- Turning ring of a robot joint's output bearing; it also has to house the seals and carry the next link.
- Datum: its rear face, forward positive. The fixed arm's flange starts at +21.
- Rollers: 38 of 4 mm, crossed at ±45°, on a 50 circle at +5.7; the worst carries about 820 N. The inner ring's land is 49, and the rollers go in through a 6 mm hole in that ring, which is then plugged.
- Shaft seal 49 x 58 x 5, pressed in from the front.
- Behind it: a steel rim of 70 outside diameter and 2.5 thickness, flat on the rear face. On a 64 circle it has four 3.5 holes at 0°, 90°, 180° and 270°, and two 3.01 holes at 45° and 225°. It must be centred without a fixture.
- Between rim and ring: an O-ring 56 x 1, and a rubber seal of 54 diameter needing 1.8 of depth.
- Link: eight M3 through-bolts on the 64 circle, first at 22.5°; 70 h7 pilot. Torque 35 Nm.
- Make 5,000 a year.

Between the link's bolt holes and the roller groove there is 2.35 mm of steel, too little to share between a housing and a separate bearing ring. One piece does both jobs.

It is forged in 100Cr6 and turned. Only the track is induction hardened, since 820 N on 2.7 mm of line is about 2,300 MPa, and the tapped holes stay soft. Track, pilot, faces and dowel holes are ground.

The ring is 14 mm long, 7 mm short of the arm. The front 5 mm is the 58 mm seal seat, with a sloped entry so the rubber isn't cut. At the back are a 54.4 mm recess, 1.8 mm deep, and a groove 0.8 mm deep that squeezes the 1 mm O-ring.

Two 3 mm dowels pressed into the rear face centre the rim. Four M3 threads, 6 mm deep, hold it until the link's bolts are in.

The part in build123d (millimetres):

```python
"""Outer ring. +Z is forward; z = 0 is the rim's rear face, so the ring's own rear face, the brief's datum, is at z = 2.5."""

from math import radians, sqrt, tan
from build123d import *

EDGE = 0.3  # lead-in on pilots and outside edges
HOLE_EDGE = 0.15  # chamfer at the mouth of a hole
DRILL_POINT = 140
M3 = 3
M3_CORE = 2.5
BOLT_HOLE = 3.5  # for the host's M3 bolts
RIM_FACE = 2.5
RECESS_FLOOR = 4.3
OUTER_FACE = 16.5
FLANGE_D = 70
FLANGE_PCD, FLANGE_HOLES = 64, 8
REAR_SCREWS = 4
REAR_THREAD, REAR_DRILLED = 6, 7.5  # M3 x 6 screws through the 2.5 rim reach 3.5 deep
DOWELS = 2
DOWEL_D = 3
DOWEL_ANGLE = 180 / REAR_SCREWS
DOWEL_SEAT, DOWEL_DRILL, DOWEL_DRILLED = 4.2, 2.8, 5
ROLLER_PCD, ROLLER_Z = 50, 8.2
ROLLER_D = 4
TRACK_DEPTH = ROLLER_D / sqrt(2)  # from the roller circle to the apex of each 90 degree groove
RELIEF_WIDTH, RELIEF_DEPTH = 0.8, 2.9  # wheel run-out at the apex, from the roller circle
OUTER_BORE = 51
SEAL_D = 58
SEAL_WIDTH = 5
SEAL_FLOOR = OUTER_FACE - SEAL_WIDTH
SEAT_FILLET, SEAL_LEAD_IN = 0.5, 0.8  # sleeve and lips slide on over ramps of 20 degrees
RECESS_D = 54.4
REAR_ORING = (56, 1)  # bore, cord
REAR_GROOVE_WIDTH, REAR_GROOVE_DEPTH = 1.5, 0.8
ON_FLOOR = (Align.CENTER, Align.CENTER, Align.MIN)


def section(points):
    """A half section through (r, z) points, to be revolved about Z."""
    with BuildSketch(Plane.XZ) as half:
        with BuildLine():
            Polyline(*points, close=True)
        make_face()
    return half.sketch


def track(side, land_r, depth=TRACK_DEPTH):
    """The roller groove from rear to front, sunk into a land: side is 1 in the outer ring and -1 in the inner."""
    apex = ROLLER_PCD / 2 + side * depth
    half = [(land_r, abs(apex - land_r)), (apex - side * RELIEF_WIDTH / 2, RELIEF_WIDTH / 2),
            (ROLLER_PCD / 2 + side * RELIEF_DEPTH, RELIEF_WIDTH / 2)]
    return [(r, ROLLER_Z - h) for r, h in half] + [(r, ROLLER_Z + h) for r, h in half[::-1]]


def seal_ramp(r, face, side):
    """What is cut from the front edge of a seal's seat (side 1) or land (side -1)."""
    return section([(r, face - SEAL_LEAD_IN), (r + side * EDGE, face), (r, face)])


def blind_hole(drill, drilled, size, depth):
    """A chamfered hole toward -Z that ends in the drill's point, tapped, reamed or ground to size over a depth."""
    mouth, point = size / 2, drill / 2 / tan(radians(DRILL_POINT / 2))
    with BuildPart() as hole:
        revolve(section([(0, 0), (mouth + HOLE_EDGE, 0), (mouth, -HOLE_EDGE), (mouth, -depth), (drill / 2, -depth),
                         (drill / 2, -drilled), (0, -drilled - point)]))
    return hole.part


def rims(part, *diameters):
    """The round edges of these diameters."""
    return [e for e in part.edges().filter_by(GeomType.CIRCLE) if any(abs(2 * e.radius - d) < 1e-4 for d in diameters)]


def at_z(edges, *levels):
    return [e for e in edges if any(abs(e.center().Z - z) < 1e-4 for z in levels)]


with BuildPart() as ring:
    with BuildSketch(Plane.XY.offset(RIM_FACE)):
        Circle(FLANGE_D / 2)
        Circle(OUTER_BORE / 2, mode=Mode.SUBTRACT)
    extrude(amount=OUTER_FACE - RIM_FACE)
    with Locations((0, 0, SEAL_FLOOR)):
        Cylinder(SEAL_D / 2, SEAL_WIDTH, align=ON_FLOOR, mode=Mode.SUBTRACT)
    with Locations((0, 0, RIM_FACE)):  # recess for the inner seal
        Cylinder(RECESS_D / 2, RECESS_FLOOR - RIM_FACE, align=ON_FLOOR, mode=Mode.SUBTRACT)
    chamfer(rims(ring, FLANGE_D, OUTER_BORE), EDGE)
    revolve(seal_ramp(SEAL_D / 2, OUTER_FACE, 1), mode=Mode.SUBTRACT)
    fillet(at_z(rims(ring, SEAL_D), SEAL_FLOOR) + at_z(rims(ring, RECESS_D), RECESS_FLOOR), SEAT_FILLET)
    revolve(section(track(1, OUTER_BORE / 2)), mode=Mode.SUBTRACT)
    with BuildSketch(Plane.XY.offset(RIM_FACE)):  # O-ring groove
        Circle(REAR_ORING[0] / 2 + REAR_GROOVE_WIDTH)
        Circle(REAR_ORING[0] / 2, mode=Mode.SUBTRACT)
    extrude(amount=REAR_GROOVE_DEPTH, mode=Mode.SUBTRACT)
    front, rear = Plane.XY.offset(OUTER_FACE), Plane((0, 0, RIM_FACE), (1, 0, 0), (0, 0, -1))
    with Locations(front, rear), PolarLocations(FLANGE_PCD / 2, FLANGE_HOLES, 180 / FLANGE_HOLES):
        CounterSinkHole(BOLT_HOLE / 2, BOLT_HOLE / 2 + HOLE_EDGE, counter_sink_angle=90)
    with Locations(rear), PolarLocations(FLANGE_PCD / 2, REAR_SCREWS):
        add(blind_hole(M3_CORE, REAR_DRILLED, M3, REAR_THREAD), mode=Mode.SUBTRACT)
    with Locations(rear), PolarLocations(FLANGE_PCD / 2, DOWELS, -DOWEL_ANGLE):
        add(blind_hole(DOWEL_DRILL, DOWEL_DRILLED, DOWEL_D, DOWEL_SEAT), mode=Mode.SUBTRACT)

result = ring.part
```
